Lower jaw for a motorised toy dinosaur, with teeth; it opens about 22° against the skull.

Datum: the jaw's pivot on the middle plane, x forward, z up. A steel pin across the head drives the jaw. It is 3 mm across with two flats 2.2 mm apart, which face up and down while the jaw is closed, and it ends 26.9 mm to each side, with 0.6 mm bevels. The mouth's body turns on the same pin and is 21 mm to each side. The skull's nose ends at x 54.

Closed, the palate is at z -6.5. Its own teeth hang down as far as z -12, at most 20.3 mm from the middle, between x 24 and 50. The legs' inner walls stand 31 mm to each side and close in ahead of x 31 by 0.36 mm per mm. The toy's hands then lie beside the pin's ends, 6 mm from its axis and from 27 mm out to each side.

The jaw must withstand a twist of 0.34 N m about the pivot. The pin is pushed in last, from the side. 200,000 a year.

The jaw is a thin bowl with two arms that straddle the mouth. Arms 3.2 mm thick start 23.3 mm out. Inside each, a pad 8 mm wide carries the eye inward to 21.3 mm, which leaves the mouth's body 0.3 mm on each side at the pin, so it turns freely. The rest of the arm stays thin, for 5 mm of plastic all along it would cool slowly and sink.

It is moulded in acetal with a 1.4 mm wall. Acetal shrinks by about 2%, against 0.5% for ABS, and the mould is cut for that. Each arm ends in a round boss with a flatted eye, cored from outside and chamfered there, so that the pin finds its way into the first. It meets the second from inside, where its own bevel leads it in.

The bowl is 26.3 mm to each side at the back and narrows to the snout, ending at x 53.5 under the skull's nose and inside the legs. Fourteen blunt teeth follow its rim. They stand outside the upper row and stop 1 mm short of the palate, so the mouth can close.

The flats are the weak spot, and they set both the pads and the plastic. Each eye takes 0.17 N m over flats 2 mm wide. Without the pads these would be about 3 mm long and the edge pressure near 80 MPa, twice the 40 or so at which ABS yields. Longer eyes alone don't cure it, for the pin ends flush with them on the outside and the mouth leaves only 2 mm inward. The pads take those 2 mm and make the flats 5 mm long: the edge pressure is then 6 × 170 / (5 × 2.04²) = 49 MPa, still too much for ABS, but below acetal's yield of about 65. On paper the jaw meets its twist load, with a third in hand.

The model, in CadQuery:

```python
"""Jaw, closed. x is forward, y left, z up; the pivot, the brief's datum, lies at x = 112, z = 46."""

import math
import cadquery as cq

WALL = 1.4
DRAFT = 0.8
GRIP = 0.01
AXLE_D = 3
NECK_FLATS = (4, 2.2)
NECK = (112, 46)
JAW = [(95, 26.3), (137, 26.3, 25), (152, 22, 20), (162, 14, 10), (165.5, 5, 8)]
JAW_Z, JAW_BOSS_R, JAW_BOSS_W, JAW_ARM = (21.6, 35.3), 7.5, 26.9, 3
JAW_PAD = (21.3, 8)  # the pad that lengthens each eye inward: where it starts, and its width, both at the pin's height
JAW_TEETH = [(139, 23.2), (145, 21.8), (150.5, 19.7), (155, 16.8), (159, 13), (161.7, 8), (163, 2.7)]
FAR = 150


def rim(points, radii):
    """A closed wire through the points, its corners rounded as far as the sides allow."""
    n = len(points)
    ways = [((points[i - 1] - p).normalized(), (points[(i + 1) % n] - p).normalized()) for i, p in enumerate(points)]
    halves = [math.acos(max(-1, min(1, u.dot(v)))) / 2 for u, v in ways]
    wanted = [r / math.tan(h) for r, h in zip(radii, halves)]
    room = [min(1, 0.95 * (points[(i + 1) % n] - p).Length / (wanted[i] + wanted[(i + 1) % n] or 1e-9)) for i, p in enumerate(points)]
    cuts = [t * min(room[i - 1], room[i]) for i, t in enumerate(wanted)]
    edges = []
    for i, (p, (u, v), h, t) in enumerate(zip(points, ways, halves, cuts)):
        if t:
            middle = p + (u + v).normalized() * (t * (1 - math.sin(h)) / math.cos(h))
            edges.append(cq.Edge.makeThreePointArc(p + u * t, middle, p + v * t))
        k = (i + 1) % n
        edges.append(cq.Edge.makeLine(p + v * t, points[k] + ways[k][0] * cuts[k]))
    return cq.Wire.assembleEdges(edges)


def radii(outline):
    return [p[2] if len(p) > 2 else 0 for p in outline]


def flat(outline, z=0.0):
    """An outline of (x, y, corner radius) at height z."""
    return rim([cq.Vector(p[0], p[1], z) for p in outline], radii(outline))


def inset(outline, by):
    """The outline with each side moved inward."""
    spots = [complex(*p[:2]) for p in outline]
    turn = math.copysign(1, sum((a.conjugate() * b).imag for a, b in zip(spots, spots[1:] + spots[:1])))
    moved = []
    for i, (p, r) in enumerate(zip(spots, radii(outline))):
        u, v = p - spots[i - 1], spots[(i + 1) % len(spots)] - p
        u, v = u / abs(u), v / abs(v)
        bend = u.conjugate() * v
        q = p + 1j * turn * by * (u + v) / (1 + bend.real)
        moved.append((q.real, q.imag, r and max(r - by * math.copysign(1, bend.imag * turn), 0.2)))
    return moved


def both(half):
    """An outline that is symmetric about y = 0, from its left half."""
    return [*half, *((p[0], -p[1], *p[2:]) for p in half[::-1])]


def oblong(x0, x1, y0, y1):
    return [(x0, y0), (x1, y0), (x1, y1), (x0, y1)]


def gripping(d):
    """The hole into which a pin is pressed."""
    return d * (1 - GRIP)


def lean(height, draft=DRAFT):
    return abs(height) * math.tan(math.radians(draft))


def prism(outline, z0, z1, draft=DRAFT):
    """The outline at z0, narrowing by the draft toward z1."""
    return cq.Solid.makeLoft([flat(outline, z0), flat(inset(outline, lean(z1 - z0, draft)), z1)], True)


def post(at, d, z0, z1, draft):
    """A round post: d across at z0, narrowing by the draft toward z1."""
    return cq.Solid.makeCone(d / 2, d / 2 - lean(z1 - z0, draft), z1 - z0, cq.Vector(at[0], at[1], z0))


def across(profile, y0=-FAR, y1=FAR):
    """A profile of (x, z, corner radius), drawn along y."""
    wire = rim([cq.Vector(p[0], y0, p[1]) for p in profile], radii(profile))
    return cq.Solid.extrudeLinear(wire, [], cq.Vector(0, y1 - y0, 0))


def jaw_bowl(wall=0.0):
    plan, (low, top) = inset(both(JAW), wall), JAW_Z
    chin = lambda back, by: inset([(x - back * max(0, x - 137) / 28, y, r) for x, y, r in plan], by)
    return cq.Solid.makeLoft(
        [flat(chin(7, 2.2), low + wall), flat(chin(4.5, 0.8), low + 2.5 + wall / 2), flat(chin(0, 0), top - 2), flat(chin(0, -0.4), 58)],
        True,
    )


def jaw_panel(wall=0.0):
    """The sunken panel under the chin."""
    outline = inset(both([(122, 23), (139, 21, 20), (151, 15, 8), (154.5, 5, 6)]), -wall)
    return prism(outline, JAW_Z[0] - 0.5, JAW_Z[0] + 1.8 + wall, 45)


JAW_TOP = [(NECK[0] - JAW_BOSS_R, NECK[1] + JAW_BOSS_R, JAW_BOSS_R), (NECK[0] + 4.5, NECK[1] + JAW_BOSS_R, JAW_BOSS_R), (135, JAW_Z[1] + 0.8, 2), (170, JAW_Z[1] - 0.3)]
JAW_SIDE = [*JAW_TOP, (170, 15), (138.5, 15), (117, NECK[1] - JAW_BOSS_R - 0.6, 3), (NECK[0] - JAW_BOSS_R, NECK[1] - JAW_BOSS_R, JAW_BOSS_R)]


def jaw_room():
    start, width = JAW_PAD
    arms = [prism(oblong(90, 123, y * (JAW[0][1] - JAW_ARM - 0.3), y * 40), 25, 60) for y in (1, -1)]
    pads = [prism(inset(oblong(NECK[0] - width / 2, NECK[0] + width / 2, y * start, y * 35), -lean(NECK[1] - 30)), 30, 60) for y in (1, -1)]
    return jaw_bowl(WALL).cut(jaw_panel(WALL), *arms, *pads)


def jaw_eye(side, reach=30):
    """The neck pin's seat in one arm of the jaw, with its lead-in."""
    start = JAW_PAD[0] - 1
    plane = cq.Workplane("XZ", origin=(NECK[0], side * start, NECK[1]))
    bore = plane.circle(gripping(AXLE_D) / 2).extrude(-side * (reach - start))
    flats = plane.rect(*map(gripping, NECK_FLATS)).extrude(-side * (reach - start))
    mouth = (AXLE_D + 0.6) / 2
    lead_in = cq.Solid.makeCone(
        mouth, mouth - lean(0.8, 42), 0.8, cq.Vector(NECK[0], side * JAW_BOSS_W, NECK[1]), cq.Vector(0, -side, 0)
    )
    return bore.intersect(flats).union(lead_in)


jaw = cq.Workplane(obj=jaw_bowl()).intersect(across(JAW_SIDE)).cut(jaw_room()).cut(jaw_panel())

for side in (1, -1):
    inner = JAW[0][1] - 1
    boss = (
        cq.Workplane("XZ", origin=(NECK[0], side * inner, NECK[1]))
        .circle(JAW_BOSS_R - 0.7)
        .extrude(-side * (JAW_BOSS_W - inner))
    )
    jaw = jaw.union(boss).cut(jaw_eye(side))  # the eyes are cored from outside, so the pin's ends show

tooth_limit = jaw_bowl(0.5)
for x, y in JAW_TEETH:
    for way in (1, -1):
        root = post((x, y * way), 2.6, 24, JAW_Z[1] - 0.5, 1)
        tip = post((x, y * way), 2.2, JAW_Z[1] - 0.5, JAW_Z[1] + 3.2, 10)
        jaw = jaw.union(cq.Workplane(obj=root).union(tip).intersect(tooth_limit))

result = jaw
```
